Where a robot's neck enters its shoulders, a visible piece must close the gap; 200 a year. Measure from the pan axis and the floor.

The shoulders are 3.5 mm skins, 960 high at the top and curving down to about 928 at the front edge of their opening. Their opening is 156 mm wide and runs from 134 ahead of the axis to 78 behind, with 70 mm corners. A plate below, top at 912, has M4 threads at (±46, ±42).

A turntable of 144 mm diameter turns ±45° at 952 to 956, on a 54 mm flange. Two 5 mm pins hang from it to 946, 50 mm ahead of and behind the axis. Your part must stop them just past that range, against 4.5 N m.

It also holds a depth camera, 60 x 14 x 14 mm, looking 12° up from 2 mm behind the face of a 66 x 18 mm window, whose middle is 129 ahead at 941, and a 46 x 15 mm microphone board under a grille.

Shoulder curve, well, camera pod and legs in one piece would need a mould with several slides. For 200 a year I print it in PA12 powder and paint it.

The rim follows the shoulders 0.8 mm proud, with 0.6 mm to the opening's edge. In front it is about 3 mm thick; round the well it is solid down to 945, the underside of the well's floor, and at least 4.4 mm wide. Inside it is a round well of 146 mm, which gives the turntable 1 mm all round. A 59 mm hole in the well's floor clears the flange.

Four 13 mm legs reach down to the plate, with M4 screws sunk inside them. Two curved ribs on the well's floor have 6.5 mm slots for the pins. The slots end just under 4° past the range. If one pin takes the whole 4.5 N m, it presses with 90 N.

In front a hollow pod holds the camera on two M3 screws, with a recess for the window and an opening for the plug. The grille lies in a recess on top.

The part in FreeCAD (millimetres):

```python
"""Collar. The origin lies on the floor, 25 behind the pan axis; z points up, and the front lies toward -y."""

import math
import FreeCAD as App
import Part
from FreeCAD import Vector


def sin(degrees):
    return math.sin(math.radians(degrees))


def cos(degrees):
    return math.cos(math.radians(degrees))


def corners(x, y):
    return [(-x, -y), (x, -y), (-x, y), (x, y)]


X, Y, Z = Vector(1, 0, 0), Vector(0, 1, 0), Vector(0, 0, 1)
SIDES = (1, -1)  # the robot's left (+x), then its right
CLEAR = {3: 3.4, 4: 4.5, 5: 5.5, 6: 6.6, 8: 9}  # clearance holes for screws
CROWN = 2300  # radius across the front and the back
CORNER_R = 48
LEAN = 4
TORSO_FRONT, HEM_Z = 206, 350
TORSO = App.Placement(Vector(0, -TORSO_FRONT, HEM_Z), App.Rotation(X, -LEAN))
TORSO_H = 623  # height at the seam between front and back
ROOF_DRAFT = 1.2
ROOF_R = 460
NECK_Y = -25
COLLAR_R, COLLAR_NOSE, COLLAR_LOW = 78, 56, 916
WELL_R, WELL_Z = 73, 948
POD = App.Placement(Vector(0, -154, 941), App.Rotation(X, 78))  # the depth camera's window
POD_FACE, POD_BACK, POD_BACK_AT = (80, 25), (124, 30), (0, -100, 946)
WINDOW, WINDOW_T = (66, 18), 1.5
GRILLE = App.Placement(Vector(0, -126, 957.2), App.Rotation(X, 8.5))  # on the pod's top
GRILLE_SIZE, GRILLE_T = (52, 84, 40), 1
DOWEL_D = 5
STAGE_Z = 912
SHAFT_FLANGE = (54, 11)
TURNTABLE_Z = 952
PAN_RANGE, PAN_STOP_R = 45, 50
COLLAR_LEGS = corners(46, 42)
NECK = Vector(0, NECK_Y, 0)


def seam_y(h):
    return (TORSO_FRONT - h * sin(LEAN)) / cos(LEAN)


def placed(placement, shape):
    return shape.transformed(placement.toMatrix())


def torso_half(inset=0.0, past=0.0):
    """The middle of the torso's front half, solid, inset by a wall; it runs on past the seam."""
    crown = Part.makeCylinder(CROWN - inset, 1000, Vector(0, CROWN, 0))
    seat = App.Placement(Vector(0, seam_y(TORSO_H), TORSO_H), App.Rotation(X, ROOF_DRAFT))
    axis = App.Placement(Vector(0, 0, -ROOF_R), App.Rotation(Y, 90))
    roof = placed(seat * axis, Part.makeCylinder(ROOF_R - inset, 240, Vector(0, 0, -120)))
    half = crown.common(roof)
    brow = [e for e in half.Edges
            if e.BoundBox.XLength > 200 and e.CenterOfMass.y < 50 and e.CenterOfMass.z > 500]
    half = placed(TORSO, half.makeFillet(CORNER_R - inset, brow))
    return half.cut(Part.makeBox(1000, 1000, 2000, Vector(-500, past, 0)))


def rounded_prism(near, far, long, radius, height):
    """An upright prism on a trapezoid with rounded corners, centred on the origin."""
    points = [(-near / 2, -long / 2), (near / 2, -long / 2), (far / 2, long / 2), (-far / 2, long / 2)]
    outline = Part.makePolygon([Vector(x, y, 0) for x, y in points + points[:1]])
    prism = Part.Face(outline).extrude(Vector(0, 0, height))
    return prism.makeFillet(radius, [e for e in prism.Edges if e.BoundBox.ZLength > height / 2])


def collar_plan(radius):
    """The opening in the shoulders, as an upright prism."""
    prism = rounded_prism(2 * radius, 2 * radius, 2 * radius + COLLAR_NOSE, radius - 8, 90)
    return prism.translated(Vector(0, NECK_Y - COLLAR_NOSE / 2, COLLAR_LOW))


def slot(width, height):
    x, r = (width - height) / 2, height / 2
    return Part.Wire([
        Part.LineSegment(Vector(-x, -r, 0), Vector(x, -r, 0)).toShape(),
        Part.Arc(Vector(x, -r, 0), Vector(x + r, 0, 0), Vector(x, r, 0)).toShape(),
        Part.LineSegment(Vector(x, r, 0), Vector(-x, r, 0)).toShape(),
        Part.Arc(Vector(-x, r, 0), Vector(-x - r, 0, 0), Vector(-x, -r, 0)).toShape(),
    ])


def slot_prism(width, height, low, high):
    return Part.Face(slot(width, height)).extrude(Vector(0, 0, high - low)).translated(Vector(0, 0, low))


def polar(r, angle):
    return Vector(r * cos(angle), r * sin(angle), 0)


def pan_slot(wide, height):
    """A slot along the pan stop's arc, in front of the pan axis."""
    start, end = 267 - PAN_RANGE, 273 + PAN_RANGE
    inner, outer = PAN_STOP_R - wide / 2, PAN_STOP_R + wide / 2
    outline = Part.Wire([
        Part.Arc(polar(outer, start), polar(outer, 270), polar(outer, end)).toShape(),
        Part.Arc(polar(outer, end), polar(PAN_STOP_R, end) + polar(wide / 2, end + 90), polar(inner, end)).toShape(),
        Part.Arc(polar(inner, end), polar(inner, 270), polar(inner, start)).toShape(),
        Part.Arc(polar(inner, start), polar(PAN_STOP_R, start) + polar(wide / 2, start - 90), polar(outer, start)).toShape(),
    ])
    return Part.Face(outline).extrude(Vector(0, 0, height))


def pod_body(inset=0.0):
    face = placed(POD, slot(*(size - 2 * inset for size in POD_FACE)))
    back_at = App.Placement(Vector(*POD_BACK_AT) - Vector(0, inset, 0), App.Rotation(X, 90))
    back = placed(back_at, slot(*(size - 2 * inset for size in POD_BACK)))
    pod = Part.makeLoft([face, back], True)
    front = min(pod.Faces, key=lambda f: f.CenterOfMass.y)
    return pod.makeFillet(2, front.Edges)


plan = collar_plan(COLLAR_R - 0.6)
below = Part.makeBox(600, 600, 300, Vector(-300, -300, WELL_Z - 3 - 300))

outside = torso_half(-0.8)
collar = outside.common(plan).fuse(outside.rotated(Vector(0, 0, 0), Z, 180).common(plan)).removeSplitter()
inside = torso_half(2.2, 5).common(below)
collar = collar.cut(inside)
collar = collar.cut(inside.rotated(Vector(0, 0, 0), Z, 180))

collar = collar.fuse(pod_body().common(collar_plan(COLLAR_R - 1))).removeSplitter()
hollow = pod_body(2.4)
behind = placed(POD, Part.makeBox(300, 300, 150, Vector(-150, -150, -19 - 150)))
for room in (hollow, hollow.translated(Vector(0, 0, -9)).common(torso_half(2.4))):
    collar = collar.cut(room.common(behind))

for x, y in COLLAR_LEGS:
    collar = collar.fuse(Part.makeCylinder(13 / 2, WELL_Z - 1 - STAGE_Z, Vector(x, NECK_Y + y, STAGE_Z)))
collar = collar.removeSplitter()
collar = collar.cut(Part.makeCylinder(WELL_R, 30, Vector(0, NECK_Y, WELL_Z)))
collar = collar.cut(Part.makeCylinder((SHAFT_FLANGE[0] + 5) / 2, 5, Vector(0, NECK_Y, WELL_Z - 5)))
for x, y in COLLAR_LEGS:
    collar = collar.cut(Part.makeCylinder(8.4 / 2, 30, Vector(x, NECK_Y + y, STAGE_Z + 6)))
    collar = collar.cut(Part.makeCylinder(CLEAR[4] / 2, 6, Vector(x, NECK_Y + y, STAGE_Z)))

for wide, low, add in ((14, WELL_Z - 1, True), (DOWEL_D + 1.5, WELL_Z - 4, False)):
    front_slot = pan_slot(wide, TURNTABLE_Z - 1 - low).translated(NECK + Vector(0, 0, low))
    for arc in (front_slot, front_slot.rotated(NECK, Z, 180)):
        collar = collar.fuse(arc).removeSplitter() if add else collar.cut(arc)

pod_cuts = [
    slot_prism(WINDOW[0] + 0.4, WINDOW[1] + 0.4, -WINDOW_T, WINDOW_T),
    slot_prism(61, 15, -16, 0),
    Part.makeBox(60, 42, 30, Vector(-30, -14 - 21, -19 - 30)),
]
pod_cuts += [Part.makeCylinder(CLEAR[3] / 2, 5, Vector(side * 20, 0, -15 - 5)) for side in SIDES]
# passes a USB-C plug, 12.4 x 6.5, and a USB-A plug, 16 x 8
pod_cuts.append(rounded_prism(20, 20, 11, 3, 20).translated(Vector(0, 0, -20)))
for tool in pod_cuts:
    collar = collar.cut(placed(POD, tool))

near, far, long = (size + 2 * 0.3 for size in GRILLE_SIZE)
grille_cuts = [
    rounded_prism(near, far, long, 4 + 0.3, 4).translated(Vector(0, 0, -GRILLE_T)),
    Part.makeBox(50, 18, 24, Vector(-25, 5 - 9, -24)),
]
for tool in grille_cuts:
    collar = collar.cut(placed(GRILLE, tool))

result = collar.removeSplitter()
Part.show(result)
```
